- Seals one long edge of a robot's removable deck against rain and spray.
- Seat: a flat metal ledge, 27 mm wide and 790 mm long. The deck's flat underside closes on it. The ledge's outer 2 mm are the top of the hull's wall; the other 25 mm are an angle screwed to the wall, with an unsealed seam between them.
- Datum: the middle of the ledge's length. Four M5 deck screws stand at ±126 and ±378 mm, on a line 11.5 mm in from the ledge's outer edge.
- Each screw passes through a stop washer, 15 mm across and 2 mm thick, which sets the gap between ledge and deck.
- The deck comes off for service, and the seal must stay on the ledge.
- Outdoors: mud, road salt, sun.
- 400 a year.

The washers fix the closed gap at 2 mm, so I need something soft that fills it without lifting the deck off them. Closed-cell EPDM foam, 3 mm thick, is squeezed by a third. It comes as self-adhesive sheet, so it stays on the ledge when the deck is lifted, and a steel-rule die cuts outline and holes in one stroke.

The strip is 790 mm long, the full ledge. It is 20 mm wide and centred on the screw line, which keeps it 1.5 mm inside the ledge's outer edge. The seam between wall and angle lies 2 mm in, so the foam covers it by only 0.5 mm, too little for a strip laid by hand: rain that creeps under the deck's edge could run down an open seam into the hull. So the seam is filled with polyurethane sealant along all 790 mm, wiped flush and left to cure overnight before the strip is laid. Flush, it doesn't lift the foam, and the strip's adhesive holds on it, as it wouldn't on silicone. The four holes are 15 mm, the size of the washers, so foam closes round each washer and none is trapped under it. That leaves 2.5 mm of foam on each side of a hole, narrow but unbroken. The last holes end 9.5 mm from the strip's ends.

The part in build123d (millimetres):

```python
"""Deck gasket."""

from build123d import *

COVER_T = 2
WALL_TOP = 331
DECK_Z = 335
DECK_MID = 5
DECK_SCREW_Y = [DECK_MID + 252 * (k - 1.5) for k in range(4)]
RAIL_LENGTH = 790
GASKET_W, GASKET_T = 20, 3  # laid after the ledge's seam is filled with sealant
STOP_WASHER = (5.3, 15, DECK_Z - COVER_T - WALL_TOP)
UP = (Align.CENTER, Align.CENTER, Align.MIN)

with BuildPart() as gasket:
    Box(GASKET_W, RAIL_LENGTH, GASKET_T, align=UP)
    with Locations(*((0, y - DECK_MID) for y in DECK_SCREW_Y)):
        Hole(STOP_WASHER[1] / 2)

result = gasket.part
```
